Dust, water and weld spatter must stay out of a sensor bay that is 17.5 × 79 mm with 5 mm corners; a flat plastic plate covers its floor and is held 1 mm above it. From the bay's centre along its length, the gasket has to leave free two 5.2 mm noses at −12.5 and +25.8 mm, a lead channel 8.4 mm wide from −26.1 to +21.2 mm, and a 7.2 mm wide stand-off that ends at +36.1 mm. Only small screws press the plate down, protection is to IP67, and the yearly need is 2,000.

Small screws cannot squeeze solid rubber along a 79 mm plate, so the gasket is closed-cell nitrile sponge. It is soft, and its cells do not soak up water. A flat outline at this volume suits a steel-rule die.

The sheet is 1.5 mm thick and is pressed to 1 mm, a squeeze of one third of its height. The outline stays 0.3 mm inside the bay's wall, so the gasket drops in without buckling.

A single round-ended window, 9 × 72.8 mm, clears the noses, channel and stand-off together. Separate holes would leave a thin bridge that tears when the waste is pushed out. About 4 mm of sponge remains along each side and 2.8 mm at the ends, a closed ring round everything that needs protection.

Whether this light squeeze holds IP67 must be tested.

The part in build123d (millimetres):

```python
"""Carrier gasket, lying on the bay's floor at z = 0. The bay's centre is at y = 21; y = 0 is level with the sensor head's screws."""

from build123d import *

BAY_W, BAY_Z, BAY_L, BAY_R = 17.5, 41, 79, 5
HEAD_Z = 20
CARRIER_Y = BAY_Z - HEAD_Z
GASKET_T, GASKET_PLAY, GASKET_WINDOW_W, GASKET_WEB = 1.5, 0.3, 9, 2.8


def bay_outline(play, z=0):
    with BuildSketch(Plane.XY.offset(z)) as outline:
        with Locations((0, CARRIER_Y)):
            RectangleRounded(BAY_W - 2 * play, BAY_L - 2 * play, BAY_R - play)
    return outline.sketch


with BuildPart() as gasket:
    extrude(bay_outline(GASKET_PLAY), GASKET_T)
    with BuildSketch():
        with Locations((0, CARRIER_Y)):
            SlotOverall(BAY_L - 2 * (GASKET_PLAY + GASKET_WEB), GASKET_WINDOW_W, rotation=90)
    extrude(amount=GASKET_T, mode=Mode.SUBTRACT)

result = gasket.part
```
